Background: the rear panel of a hospital robot frames its service door and lets the push handle through. Heights are from the floor, y runs to the rear from the lamp's axis.

- Door: 224 mm wide, from 245 to 836 mm high, corners R8, flush with the panel. Strips for its screws are glued inside, out to x = ±122, and need a flat wall.
- Handle arms: 20 mm tubes at x = ±122, height 861.
- Electrics inside reach y = 212, at the door's switch, and their cables y = 220.
- The panel stands over a skirt at height 219 and meets side panels that end at y = 117.5. There it presses foam on posts with faces at x = ±196.
- A cover hides its upper edge; the cover ends at height 910.
- Brackets are glued to flat flanks at y = 141, heights 219 and 846.
- It is knocked in vans. Yearly need: 300.

The door asks for flatness in the middle, the van for rounded corners. I form the panel from ABS sheet in a hollow tool, with a 4 mm wall and its outer face at y = 230. The hollow is 111 mm deep and, with its end walls, stretches the sheet to about 1.7 times its area, so the sheet starts 7 mm thick; the corners come out thinnest. That leaves 14 mm from the inner face to the electrics and 6 mm to their cables. The corners have a 75 mm radius, which still leaves the wall flat to about x = ±128, enough for the glued strips.

The flanks taper by 1.5° towards the rear, so the part draws from the tool and still offers flat places for the brackets.

The door's opening is routed 0.8 mm larger all round, with corners to match, so a slightly shifted door does not rub. Two 22 mm holes give the handle arms 1 mm a side.

From 219.3 mm, just clear of the skirt, the wall rises to 918 mm and ends 8 mm behind the cover's edge.

The part in CadQuery (millimetres):

```python
"""Rear shell."""

import math
import cadquery as cq

HALF = 207  # half width
FLANK_DRAFT = 1.5
REAR, REAR_R = 230, 75
CREASE = 119
FOOT_GAP = 0.3
WALL = 4
SHELL_TOP = 918
DOOR_W = 224
DOOR_Z = (245, 836)
DOOR_R = 8
DOOR_GAP = 0.8
SKIRT_TOP = 219
ARM_D = 20
SADDLE_W = 30
DECK_Z = 842
DECK_T = 4
DECK_TOP = DECK_Z + DECK_T
POST_X = 122
LEAN = math.tan(math.radians(FLANK_DRAFT))


def flank_x(y, grow=0):
    return HALF + grow - abs(y) * LEAN


ARM_Z = DECK_TOP + SADDLE_W / 2


def outline(grow=0):
    """The cabinet's plan behind the crease, grown all round, as an upright block that stands over the skirt."""
    rear = REAR + grow
    return (
        cq.Workplane("XY", origin=(0, 0, SKIRT_TOP + FOOT_GAP))
        .polyline([
            (-flank_x(CREASE, grow), CREASE),
            (flank_x(CREASE, grow), CREASE),
            (flank_x(rear, grow), rear),
            (-flank_x(rear, grow), rear),
        ])
        .close()
        .extrude(SHELL_TOP - SKIRT_TOP - FOOT_GAP)
        .edges("|Z and >Y")
        .fillet(REAR_R + grow)
    )


rear_plane = cq.Workplane("XZ", origin=(0, REAR, 0))

opening = (
    rear_plane.center(0, sum(DOOR_Z) / 2)
    .rect(DOOR_W + 2 * DOOR_GAP, DOOR_Z[1] - DOOR_Z[0] + 2 * DOOR_GAP)
    .extrude(3 * WALL)
    .edges("|Y")
    .fillet(DOOR_R + DOOR_GAP)
)

arm_holes = (
    rear_plane.pushPoints([(-POST_X, ARM_Z), (POST_X, ARM_Z)])
    .circle((ARM_D + 2) / 2)
    .extrude(3 * WALL)
)

result = outline().cut(outline(-WALL)).cut(opening).cut(arm_holes)
```
